One pin carries both the lid and the emergency stop button of a robotic lawn mower, and each must swing freely without moving the other. Measured each way from the middle of the hinge, the button's arms stand at 34 to 38 mm, the fixed towers at 38.5 to 43.5 mm and the lid's arms at 44 to 48 mm. The towers are plastic, bored 3.9 mm; all the arms are bored 4.25 mm. A 50 N push on the button's front edge puts up to 35 N on the pin, shared by its two arms. The pin goes in from one side, must not work its way out, and stays wet for days. Production takes 30,000 a year.

A plain rod can do both jobs if it is fixed in the towers and loose in the arms. At 3.96 mm diameter it is 0.06 mm over the towers' bores and leaves 0.29 mm of play in the arms. A knurl, rolled where the pin stands in the first tower, keeps it from creeping out or turning. The program leaves the knurl off, so the drawing must add it: from 5 to 9.5 mm under the head, and 4.1 mm across its crests, which bite into the tower but still pass through the lid's first arm.

The load is small. Each button arm brings 17.5 N about 5 mm from the middle of its tower, which bends the pin to 17.5 × 5 / 6.1 = 14 MPa.

I choose 304 stainless wire because the pin stays wet, and cold heading because it forms the 6.5 mm head without cutting. The pin is 97.6 mm long under the head. With the head 0.3 mm off the first arm, the full diameter still reaches 0.5 mm past the last one. The tip is tapered to find the bores.

CAD program (CadQuery, mm):

```python
"""Hinge pin. One rod for lid and button; z runs from under the head. The knurl that holds it in the first tower isn't drawn."""

import cadquery as cq

LID_LUG_X = 44
LUG_T = 4
PIN_D = 4
PIN_HEAD = (6.5, 1.5)

PIN_R, PIN_X = PIN_D / 2 - 0.02, LID_LUG_X + LUG_T + 0.3

head, tip = PIN_HEAD[0] / 2, 2 * PIN_X + 1

result = (
    cq.Workplane("XZ")
    .polyline([
        (0, -PIN_HEAD[1]),
        (head - 0.5, -PIN_HEAD[1]),
        (head, 0.5 - PIN_HEAD[1]),
        (head, 0),
        (PIN_R, 0),
        (PIN_R, tip - 0.8),
        (PIN_R - 0.4, tip),
        (0, tip),
    ])
    .close()
    .revolve(360, (0, 0, 0), (0, 1, 0))
)
```
